This bracket holds a downward-looking camera and lets the user raise it by 15 mm and clamp it. Positions are given sideways and forward from the lens axis, and up from the lower guide, with the camera at its lowest.

- Camera: 50 mm wide and 62 high, its front face 25 mm forward. A 1/4-20 hole in that face, on the centreline 3 mm up, takes a thumbscrew with a 22 mm head, worked from the front. Its 10 mm neck puts the head 70 mm forward.
- Fixed arm: a flat face 20.8 mm to the right, with two 6 mm guides, 51 mm forward and 50 mm apart in height. The arm and its nut reach 7 mm inward from that face, and the knob's stud 11 mm. The arm's lower edge is 9 mm below the lower guide.
- The lower guide is an M6 knob's stud, tightened to about 600 N mm.
- Camera, lens and bracket weigh 9 N together and must not slip.
- The gel lies 682 mm below the lower guide. Play may shift the picture by 3 mm at most.
- Handled often; 10 to 40 °C.
- 1,500 a year.

The camera fixes to one face and the arm to another at right angles, so a U of 1.21 mm steel serves both. It is laser cut, bent, tumbled for smooth edges and powder coated.

The U is 44 mm wide and 40 mm deep outside. The camera sits against its back. The arm lies inside the right wall, and the width leaves room beside it for the thumbscrew.

Two upright slots in the right wall run on the guides. Each is 6.2 mm wide and 21 mm long, which gives 15 mm of lift on a 6 mm guide. They are masked from the powder: 0.06 to 0.1 mm of coat on each edge would take up 0.12 to 0.2 mm of the play, and the camera could stick. One guide alone would let the camera swing. With two, 50 mm apart, the 0.2 mm of play tilts the camera about a point midway between them and moves the picture by (682 + 25) x 0.2/50 = 2.8 mm each way.

The knob clamps with about 600/(0.2 x 6) = 500 N. At a friction of 0.15 that holds 75 N against the 9 N weight.

The back has a 6.6 mm slot for the 6.35 mm thumbscrew. A small floor with a 6.6 mm hole closes the lower end. At full lift it stays 0.8 mm below the arm.

The part in OpenSCAD (millimetres):

```openscad
// Camera channel, with the camera at its lowest. x runs to the right, y to the back, z up.
// The lens axis is at x = 0, y = LENS_Y; the lower guide is at z = KNOB_Z.

$fn = 96;
eps = 0.01;

T = 1.21;
BEND = 2 * T;
LENS_Y = 135;
CAMERA = [50, 50, 62];
CHANNEL_W = 22;
CHANNEL_Y = [70, LENS_Y - CAMERA[1] / 2];
CHANNEL_Z = [866, 950];
KNOB_Y = 84;
KNOB_Z = 892;
GUIDE_Z = 942;
LIFT = 15;
SLOT_PLAY = 0.1;
THUMB_Z = 895;

y0 = CHANNEL_Y[0];
y1 = CHANNEL_Y[1];
z0 = CHANNEL_Z[0];
z1 = CHANNEL_Z[1];
w = CHANNEL_W;

// Points along an arc about c, from angle a to angle b.
function arc(c, r, a, b, n = 24) =
    [for (i = [0:n]) let (t = a + (b - a) * i / n) c + r * [cos(t), sin(t)]];

// A bar or slot with round ends about two points.
module oblong(start, end, r) {
    hull()
        for (p = [start, end])
            translate(p) circle(r);
}

// Back and two sides, bent from one strip.
module channel() {
    right = [w - BEND, y1 - BEND];
    left = [BEND - w, y1 - BEND];
    translate([0, 0, z0 + BEND])
        linear_extrude(z1 - z0 - BEND)
            polygon(concat(
                [[w, y0]],
                arc(right, BEND, 0, 90),
                arc(left, BEND, 90, 180),
                [[-w, y0], [T - w, y0]],
                arc(left, T, 180, 90),
                arc(right, T, 90, 0),
                [[w - T, y0]]
            ));
}

// Bottom flange, bent up into the back.
module flange() {
    c = [y1 - BEND, z0 + BEND];
    translate([BEND - w, 0, 0])
        rotate([90, 0, 90])
            linear_extrude(2 * (w - BEND))
                polygon(concat(
                    [[y0 + 6, z0]],
                    arc(c, BEND, -90, 0),
                    [[y1, z0 + 9], [y1 - T, z0 + 9]],
                    arc(c, T, 0, -90),
                    [[y0 + 6, z0 + T]]
                ));
}

difference() {
    union() {
        channel();
        flange();
    }

    // guide slots in one side
    for (z = [KNOB_Z, GUIDE_Z])
        translate([w - T - eps, 0, 0])
            rotate([90, 0, 90])
                linear_extrude(T + 2 * eps)
                    oblong([KNOB_Y, z - LIFT + SLOT_PLAY], [KNOB_Y, z - SLOT_PLAY], 3 + SLOT_PLAY);

    // thumbscrew slot in the back
    translate([0, y1 + eps, 0])
        rotate([90, 0, 0])
            linear_extrude(T + 2 * eps)
                oblong([0, THUMB_Z - 15], [0, THUMB_Z + 45], 3.3);

    // hole in the bottom flange
    translate([0, y0 + 20, z0])
        cylinder(d = 6.6, h = 16, center = true);
}
```
